The operator's keys sit in a flat panel, 155 x 115 x 2 mm, whose underside is 46 mm above a machine's base plate; this box closes the space below it. Counted from the panel's middle, x right and y back, four M3 standoffs at x ±68, y ±48 carry the panel, stand on the box's floor and screw into the base plate. Keys and stop button reach 18 mm below the panel, and a terminal strip 110 x 10 x 9 mm lies on the floor. One cable comes in from behind through an M12 gland whose nut is 18 mm across flats. Inside there is at most 24 V. Twenty boxes are needed a year.

Presses on the keys go through panel and standoffs into the base plate, so the box only has to enclose. A pan of 1 mm steel is enough, laser-cut with its holes and folded up on four sides. It has the panel's outline, 155 x 115 mm.

The walls are 45.7 mm high, 0.3 less than the space, so the panel rests on its standoffs and not on a folded edge. Four 3.4 mm holes in the floor pass the standoffs' threads, and the same standoffs clamp the box to the base plate.

The gland's 12.3 mm hole is in the rear wall, at x -50 and 24 mm up. There its nut clears the nearest standoff by about 5 mm. Between keys and floor 27 mm remain, which leaves 18 above the terminal strip for the wires to bend.

CAD program (build123d, mm):

```python
"""Console box."""

from build123d import *

def grid(us, vs):
    return [(u, v) for u in us for v in vs]


def row(pitch, count, middle=0):
    return [middle + pitch * (k - (count - 1) / 2) for k in range(count)]


CLEAR = {3: 3.4, 4: 4.5, 5: 5.5, 6: 6.6, 8: 9}  # ISO 273 medium
CENTRE = [(0, 0)]
BOX_T = 1
CONSOLE_W = 155
CONSOLE_D = 115
CONSOLE_H = 46
CONSOLE_HOLES, CONSOLE_GLAND = grid(row(136, 2), row(96, 2)), [(-50, 24)]
SIDES = {"+X": (1, 0, 0), "-X": (-1, 0, 0), "+Y": (0, 1, 0), "-Y": (0, -1, 0), "+Z": (0, 0, 1), "-Z": (0, 0, -1)}
HIGH = (Align.CENTER, Align.CENTER, Align.MAX)
CUT = Mode.SUBTRACT


def spots(side, level, points=CENTRE, frame=Pos()):
    """Places on the face that looks toward side, each with its z pointing out of that face. points: the other two coordinates."""
    k = "XYZ".index(side[1])
    return [frame * Plane((*p[:k], level, *p[k:]), x_dir=(0, 1, 0) if k == 0 else (1, 0, 0), z_dir=SIDES[side]).location for p in points]


def about(size, middle=0):
    return (middle - size / 2, middle + size / 2)


def block(xs, ys, zs, mode=Mode.ADD):
    with Locations((min(xs), min(ys), min(zs))):
        Box(abs(xs[1] - xs[0]), abs(ys[1] - ys[0]), abs(zs[1] - zs[0]), align=Align.MIN, mode=mode)


def drill(places, d, depth):
    with Locations(*places):
        Cylinder(d / 2, depth, align=HIGH, mode=CUT)


def outline(corners, plane=Plane.XY):
    """A sketch through corners (u, v) or (u, v, radius)."""
    with BuildSketch(plane) as sketch:
        with BuildLine():
            Polyline(*[c[:2] for c in corners], close=True)
        make_face()
        for u, v, radius in [c for c in corners if len(c) == 3 and c[2]]:
            fillet(sketch.vertices().sort_by_distance((u, v, 0))[0], radius)
    return sketch.sketch


def channel(width, height, t, plane):
    """Sheet folded to a U, with an inside radius of one thickness."""
    w = width / 2
    return outline([(-w, height), (-w, 0, 2 * t), (w, 0, 2 * t), (w, height), (w - t, height), (w - t, t, t), (t - w, t, t), (t - w, height)], plane)


def pan(width, depth, height, t):
    """Sheet with four sides folded up and relieved corners."""
    extrude(channel(width, height, t, Plane.XZ), depth / 2 - 2.5 * t, both=True)
    extrude(channel(depth, height, t, Plane.YZ), width / 2 - 2.5 * t, both=True)
    for y in row(depth - t, 2):
        block(about(width), about(t, y), (3.5 * t, height))


with BuildPart() as part:
    pan(CONSOLE_W, CONSOLE_D, CONSOLE_H - 0.3, BOX_T)
    drill(spots("-Z", 0, CONSOLE_HOLES), CLEAR[3], BOX_T)
    drill(spots("+Y", CONSOLE_D / 2, CONSOLE_GLAND), 12.3, BOX_T)

result = part.part
```
